Please design the tube that keeps battery and electronics of an underwater drone dry at 100 m (1.0 MPa outside). Every one is tested at 1.5 MPa.

- Two end caps close it, their flange faces 190 mm apart. Each has a spigot of 83.9 mm, 14 mm long, with two O-rings of 2 mm cord. The grooves are 80.8 mm across at the root, centred 4.5 and 9.7 mm from the flange face.
- Each flange is 94 mm across and 6 mm thick. Six M2.5 × 10 screws hold it, evenly spaced on a circle of 89 mm.
- The cells and boards inside need 83.5 mm.
- The hull carries the tube on two ribs, which will be bored to suit it. They must also stop it from sliding: their contact points stand 9 mm in from each end.
- Room outside: 96 mm across at the ends, but only 89 mm between the ribs, where a beam and a well for weights lie close under the tube.

It lies in sea water all day. We need 3,000 a year, as light as the pressure allows.

A long thin tube under outside pressure fails by buckling long before it yields. In 6061-T6, 190 mm long and 86 mm in mean diameter, a 2 mm wall buckles at about 7.0 MPa by the usual formula for closed tubes. A 1 mm wall would go at about 1.2 MPa, below the test. Hoop stress with 2 mm is only 1.0 × 44 / 2 = 22 MPa.

The bore is 84 mm: it leaves 1.6 mm for a 2 mm cord, a squeeze of 20%. Each mouth opens to 85.2 mm over 1.6 mm, so the O-rings, 84.8 mm over their cord, slide in without being cut.

The wall is too thin for screws, so each end has a collar, 94 mm across and 9 mm long. It takes six tapped holes, 5.5 mm deep in thread, and its inner face stops the tube against the hull's ribs.

I turn and bore it from thick tube in two chuckings, then anodise it.

The model, in FreeCAD:

```python
"""Pressure tube."""

import math
import FreeCAD as App
import Part
from FreeCAD import Vector

TUBE_L = 190
TUBE_D = 88
TUBE_BORE = 84
COLLAR_D = 94
COLLAR_L = 9
FLANGE_SCREWS = 6
FLANGE_PCD = 89
FLANGE_THREAD = (2.5, 0.45, 5.5)


def sin(a):
    return math.sin(math.radians(a))


def cos(a):
    return math.cos(math.radians(a))


def polar(r, angle):
    return r * cos(angle), r * sin(angle)


def ring_of(count, r, start=0):
    return [polar(r, start + 360 * k / count) for k in range(count)]


FLANGE_HOLES = ring_of(FLANGE_SCREWS, FLANGE_PCD / 2)


def outline(points):
    """A face through the points in XZ: the half section of a round piece."""
    corners = [Vector(x, 0, z) for x, z in points]
    return Part.Face(Part.makePolygon(corners + corners[:1]))


def drilled_depth(pitch, depth):
    return depth + 3 * pitch


def tapped(place, d, pitch, depth):
    """A blind tapped hole that goes down from place, with the drill's run-out."""
    core, end = (d - pitch) / 2, drilled_depth(pitch, depth)
    profile = outline([(0, 1), (d / 2, 1), (d / 2, -depth), (core, -depth), (core, -end), (0, -end - 0.6 * core)])
    hole = profile.revolve(Vector(0, 0, 0), Vector(0, 0, 1), 360)
    return hole.transformed(place.toMatrix())


TUBE = [(TUBE_BORE / 2 + 0.6, 0), (COLLAR_D / 2, 0), (COLLAR_D / 2, COLLAR_L), (TUBE_D / 2, COLLAR_L), (TUBE_D / 2, TUBE_L - COLLAR_L), (COLLAR_D / 2, TUBE_L - COLLAR_L), (COLLAR_D / 2, TUBE_L),
        (TUBE_BORE / 2 + 0.6, TUBE_L), (TUBE_BORE / 2, TUBE_L - 1.6), (TUBE_BORE / 2, 1.6)]

tube = outline(TUBE).revolve(Vector(0, 0, 0), Vector(0, 0, 1), 360)
ends = (App.Placement(Vector(0, 0, 0), App.Rotation(Vector(1, 0, 0), 180)),
        App.Placement(Vector(0, 0, TUBE_L), App.Rotation()))
tube = tube.cut([tapped(end * App.Placement(Vector(x, y, 0), App.Rotation()), *FLANGE_THREAD) for end in ends for x, y in FLANGE_HOLES])

result = tube
Part.show(result)
```
